Along each side of a drone's tank bay runs an open cable channel, and this part closes it. For one side: x = 0 at the bay's face, outward positive; z = 0 on the channel's top; y toward the tail. The channel's walls stand at x 0 to 3 and 34 to 37. The top is flat from y = -70 to 102. In front of that the rim climbs forward at 9.1°, with a rebate 1.5 mm deep that takes this part flush and ends at y = -87.4, and the canopy's gasket presses across it at y = -80 to -84. At y = 102 the channel's two walls step up to z = 36, where the rear cover's gasket presses. No wall crosses the channel there, so this part must close the step too.

The full tank rests on a 30 x 100 mm rubber pad at mid-width, y = -4, with up to 256 N in a hard landing. Bumps on the tank reach x = 0 just below the channel's top and must click under this part's edge. One 2.9 mm screw, shared with a sheet bracket on top, enters the body at (8, 90). 6,000 a year, left and right.

A strip of 5052 aluminium, 1.5 mm thick, does all of this with two bends and a dab of sealant in its spare screw hole. Between the walls it spans 31 mm; 256 N spread over the pad's 100 mm length gives 256 x 31/8 = 990 N mm, or 26 MPa, far below yield.

The front end bends up by 9.1° and runs to y = -87, past the gasket's line. The rear end stands up to z = 36, so the other gasket presses on its edge. Both covers thus seal across the lid.

The strip is 38.5 mm wide and overhangs the bay's face by 1.5 mm. The tank's bumps catch under that edge.

There are two 3.4 mm screw holes, 19.5 mm apart and symmetrical about the strip's middle. Only one is used on each side, but the same lid then fits left and right. The unused one, at x = 27.5, opens into the channel, and the bracket that lies over it does not seal: left open, it would let water and spray in to the cables. So the fitter fills that 3.4 mm hole with the same sealant in which the lid is bedded, before the bracket goes on. The lid is laser cut, bent, tumbled to take off sharp edges, and anodised.

The part in FreeCAD (millimetres):

```python
"""Rail lid. Closes the cable way beside the tank. It is bedded in sealant, and each cover's gasket presses on one of its ends.
Here X = 0 is the strip's middle, 17.75 mm outward of the bay's face, and the channel's top is at Z = 560; Y is as in the brief."""

import FreeCAD as App
import Part
from FreeCAD import Vector

CLEAR_M3 = 3.4
FLANK_X = 125
RAIL_TOP, REAR_RIM = 560, 596
FRONT_RIM, RIM_SLOPE = (-79, 563), 0.16
LID_T, LID_SCREW, LID_IN, LID_BACK = 1.5, (96, 90), 86.5, 100.5
LID_TOP, LID_X = RAIL_TOP + LID_T, (LID_IN + FLANK_X) / 2
LID_FRONT = -87
LID_KNEE = FRONT_RIM[0] + (FRONT_RIM[1] - LID_TOP) / RIM_SLOPE
X = Vector(1, 0, 0)
SIDES = (1, -1)


def rim_z(y):
    return FRONT_RIM[1] + RIM_SLOPE * (FRONT_RIM[0] - y)


def bent_sheet(path, thickness, width):
    """Sheet bent along a path of (y, z) on its middle, with an inner radius of one thickness; the width runs along X."""
    corners = [Vector(0, y, z) for y, z in path]
    normals = [X.cross((b - a).normalize()) for a, b in zip(corners, corners[1:])]
    mitres = [normals[0], *((a + b) * (1 / (1 + a.dot(b))) for a, b in zip(normals, normals[1:])), normals[-1]]
    mitres = [m * (thickness / 2) for m in mitres]

    points = [c + m for c, m in zip(corners, mitres)] + [c - m for c, m in zip(corners, mitres)][::-1]
    section = Part.Face(Part.makePolygon(points + points[:1]))
    section.translate(X * (-width / 2))
    sheet = section.extrude(X * width)

    for k in range(1, len(corners) - 1):
        inward = mitres[k] if normals[k - 1].cross(normals[k]).x > 0 else mitres[k] * -1
        for corner, radius in ((corners[k] + inward, thickness), (corners[k] - inward, 2 * thickness)):
            edges = [e for e in sheet.Edges if (e.CenterOfMass - corner).Length < 0.01]
            sheet = sheet.makeFillet(radius, edges)
    return sheet


LID_PATH = [(LID_FRONT, rim_z(LID_FRONT) - LID_T / 2), (LID_KNEE, RAIL_TOP + LID_T / 2), (LID_BACK + LID_T / 2, RAIL_TOP + LID_T / 2),
            (LID_BACK + LID_T / 2, REAR_RIM)]

lid = bent_sheet(LID_PATH, LID_T, FLANK_X - LID_IN)
# each side uses one hole; the other is filled with the bedding sealant before the bracket covers it
for side in SIDES:
    lid = lid.cut(Part.makeCylinder(CLEAR_M3 / 2, LID_T, Vector(side * (LID_X - LID_SCREW[0]), LID_SCREW[1], RAIL_TOP)))

result = lid
Part.show(result)
```
